Needed: the small gear of a servo's first compound gear, 200,000 a year. It spins in grease on a fixed, hardened 1.5 mm pin at up to 4,300 rpm, and passes on 12.4 mN m at stall.

From z = 0 at its lower end:

- A brass wheel 0.8 mm thick, 9.2 mm across, sits at z 0 to 0.8 mm and turns with it. The wheel's hole can be made to suit.
- A 52-tooth brass wheel, module 0.18, 20°, 1.0 mm wide, lies at z 2.55 to 3.55 mm on an axis 5.83 mm away. It must turn at a quarter of this gear's speed. Its profile shift can be matched to yours.
- A fixed boss lies at z −0.1 mm, and the next gear on the pin at z 3.95 mm.

Bear in mind that our finest hob is module 0.3.

A quarter of the speed means 13 teeth. At module 0.18 the trouble is the wall round the pin: unshifted, the tooth roots would stand only 0.19 mm outside the bore. Shifting the teeth out by 0.65 modules raises that to 0.30 mm.

The tooth force is 12.4 / 1.17 = 10.6 N, with the full torque at this gear's pitch radius. Even with a form factor of 4, 10.6 / (1.0 × 0.18) × 4 = 236 MPa stays under brass's 310. So C360 will do, and it comes as drawn pinion rod, which gets round the hob's limit. The rod is turned and reamed.

The bore is 1.52 mm, for 0.02 mm of running play. At the lower end the teeth are turned down to 2.54 mm over 0.8 mm, as a stub that keys the wheel and gives it a shoulder; a cone at its tip guides the teeth into the hole. The length of 3.85 mm leaves 0.1 mm at each end.

The part in build123d (millimetres):

```python
"""First pinion."""

import math
from collections import namedtuple
from build123d import *

Mesh = namedtuple("Mesh", "module pinion wheel width shift")
MESH_1 = Mesh(0.2, 9, 45, 0.8, 0.45)
MESH_2 = Mesh(0.18, 13, 52, 1.0, 0.65)  # shifted further, for a wall round the main pin
TOPPING, PRESSURE_ANGLE = 0.1, 20
BACKLASH = 0.02
SLIP = 0.02
LEAD_IN = 0.3
EASE = 0.1
MAIN_PIN_D = 1.5
END_PLAY = 0.1
MAIN_BORE = MAIN_PIN_D + SLIP
GEAR_1_Z = 17.5
GEAR_3_Z = 21.45
PINION_1_L = GEAR_3_Z - GEAR_1_Z - END_PLAY


def root_r(module, teeth, shift):
    return module * (teeth / 2 - 1.25 + shift)


def pinion_r(mesh):
    return mesh.module * (mesh.pinion / 2 + 1 + mesh.shift - TOPPING)


def stub_r(mesh):
    """A pinion's teeth are turned down to half their depth where they key its wheel."""
    return pinion_r(mesh) - mesh.module


def toothed(module, teeth, shift, top):
    """Involute teeth out to the radius top, the first on +x."""
    pressure = math.radians(PRESSURE_ANGLE)
    base, root = module * teeth / 2 * math.cos(pressure), root_r(module, teeth, shift)
    thickness = module * (math.pi / 2 + 2 * shift * math.tan(pressure)) - BACKLASH
    foot = base if base > root + module / 10 else root

    def flank(r, side, middle):
        roll = math.acos(min(base / r, 1))
        turn = middle + side * (thickness / (module * teeth) + math.tan(pressure) - pressure - math.tan(roll) + roll)
        return r * math.cos(turn), r * math.sin(turn)

    with BuildSketch() as outline:
        with BuildLine():
            for k in range(teeth):
                middle, following = 2 * math.pi * k / teeth, 2 * math.pi * (k + 1) / teeth
                for side in (-1, 1):
                    ThreePointArc(*(flank(r, side, middle) for r in (foot, (2 * foot + top) / 3, top)))
                    if foot > root:
                        Line(flank(root, side, middle), flank(foot, side, middle))
                RadiusArc(flank(top, -1, middle), flank(top, 1, middle), -top)
                RadiusArc(flank(root, 1, middle), flank(root, -1, following), -root)
        make_face()
    return outline.sketch


def pinion_outline(mesh):
    return toothed(mesh.module, mesh.pinion, mesh.shift, pinion_r(mesh))


def stub_nose_r(mesh):
    """The stub's end is coned from the roots of its teeth, which so find their gaps in the wheel."""
    return root_r(mesh.module, mesh.pinion, mesh.shift) - SLIP


mesh = MESH_2
length = PINION_1_L
stub_l = MESH_1.width
bore_d = MAIN_BORE

bore, stub, past = bore_d / 2, stub_r(mesh), 2 * pinion_r(mesh)
with BuildPart() as gear:
    with BuildSketch(Plane.XZ):
        Polygon((bore, EASE), (bore + EASE, 0), (stub_nose_r(mesh), 0), (stub, LEAD_IN), (stub, stub_l), (past, stub_l), (past, length), (bore, length), align=None)
    revolve(axis=Axis.Z)
    extrude(pinion_outline(mesh), length, mode=Mode.INTERSECT)

result = gear.part
```
